A forklift mast hangs from two Ø50 trunnions, and this piece joins one of them to its mast rail. Measured from the trunnion's axis, the rail's rear face is 165 mm ahead, on a flange 45 mm wide and 15 mm thick, and a cross tie's underside is 82 mm above. The plate's outer face lies flush with the rail's back, and the trunnion's bearing is centred 71 mm outside it. The trunnion brings 13 kN upward and 13 kN fore and aft; a tilt cylinder pushes the rail forward with 13 kN at 790 mm below the axis, which puts the rear flange in tension (the rail's section modulus is 77.6 cm³, its area 27 cm²). A lift cylinder, 35 mm behind the rail's middle, pushes the rail's foot down with 24.5 kN, and loads repeat with every pallet. We need 300 a year.

The plate itself has an easy task: 13 kN at 165 mm bends its root, 212 mm high without the toe, with about 11 MPa. The bearing's overhang asks more of it, and most beside the trunnion, 35 mm ahead of the axis, where the plate is only 168 mm high: at 83.5 mm from the plate's middle, the 13 kN fore and aft bend it sideways with 62 MPa and the 13 kN upward twist it with 34 MPa, if the tie takes no share. Together that is about 90 MPa, where S355 of this thickness yields at 345. The danger is the lower end of its weld on the rail's tensioned flange, where fatigue cracks start.

So the lower edge doesn't stop square. It runs through an R150 curve into a toe only 6 mm wide, which ends 260 mm below the axis. There the tilt cylinder gives the rail 13 kN × 530 mm/77.6 cm³ = 89 MPa, and the lift cylinder adds 24.5 kN/27 cm² + 24.5 kN × 35 mm/77.6 cm³ = 20 MPa. That makes 109 MPa, against 131 MPa at 130 mm, where the straight edge would have met the rail. The weld is carried round the toe.

It is cut from 25 mm S355 plate, which leaves 20 mm of the flange's width for welding, all on the inner side. On the outer side, flush with the rail's back, a fillet finds no ledge, and a square edge would leave the plate welded on one side only. So that edge has a 10 mm bevel at 45° along the rail, which runs down to 4 mm on the toe, where 2 mm of the width remain, and the weld fills it flush. The program draws the plate for the right rail; half of the plates are its mirror image, with the bevel on the other face. The Ø50.4 hole has about 25 mm of metal behind it. The upper edge lies against the tie and is welded to it too.

The model, in CadQuery:

```python
"""Trunnion cheek. Its toe eases the load into the rail's rear flange, which is in tension.

Drawn in the truck's coordinates: x runs forward, y up, and the trunnion's axis is at (1525, 930).
This is the right cheek, with its outer face at z = 25; the left one is its mirror image.
"""

import cadquery as cq

CHANNEL_W = 120
MAST_Y = 1750
MAST_REAR = MAST_Y - CHANNEL_W / 2
TIE_T = 25
MID_TIE_Z = 1012
PIVOT_Y = 1525
PIVOT_Z = 930
TRUNNION_D = 50
TRUNNION_CHEEK_Z = 800  # where the cheek's lower edge would meet the rail
TOE_Z, TOE_W, TOE_R = 670, 6, 150  # that edge runs out along the rail in a slim toe
BEVEL = [(MID_TIE_Z + 1, 10), (TRUNNION_CHEEK_Z, 10), (TOE_Z + 30, 4), (TOE_Z - 1, 4)]  # height and size, for the weld flush with the rail's back

toe = [(MAST_REAR - TOE_W, TRUNNION_CHEEK_Z), (MAST_REAR - TOE_W, TOE_Z), (MAST_REAR, TOE_Z)]
cheek = (
    cq.Workplane("XY")
    .polyline([*toe, (MAST_REAR, MID_TIE_Z), (1560, MID_TIE_Z), (PIVOT_Y - 50, PIVOT_Z + 45), (PIVOT_Y - 50, PIVOT_Z - 55)])
    .close()
    .extrude(TIE_T)
    .edges("|Z and <X")
    .fillet(30)
    .edges(cq.selectors.NearestToPointSelector((MAST_REAR - TOE_W, TRUNNION_CHEEK_Z, TIE_T / 2)))
    .fillet(TOE_R)
    .faces(">Z")
    .workplane(origin=(PIVOT_Y, PIVOT_Z, TIE_T))
    .hole(TRUNNION_D + 0.4)
)

bevel_sections = [
    cq.Workplane("XZ", origin=(0, y, 0))
    .polyline([(MAST_REAR - size - 1, TIE_T + 1), (MAST_REAR + 1, TIE_T + 1), (MAST_REAR + 1, TIE_T - size - 1)])
    .close()
    .val()
    for y, size in BEVEL
]
result = cheek.cut(cq.Workplane(obj=cq.Solid.makeLoft(bevel_sections, True)))
```
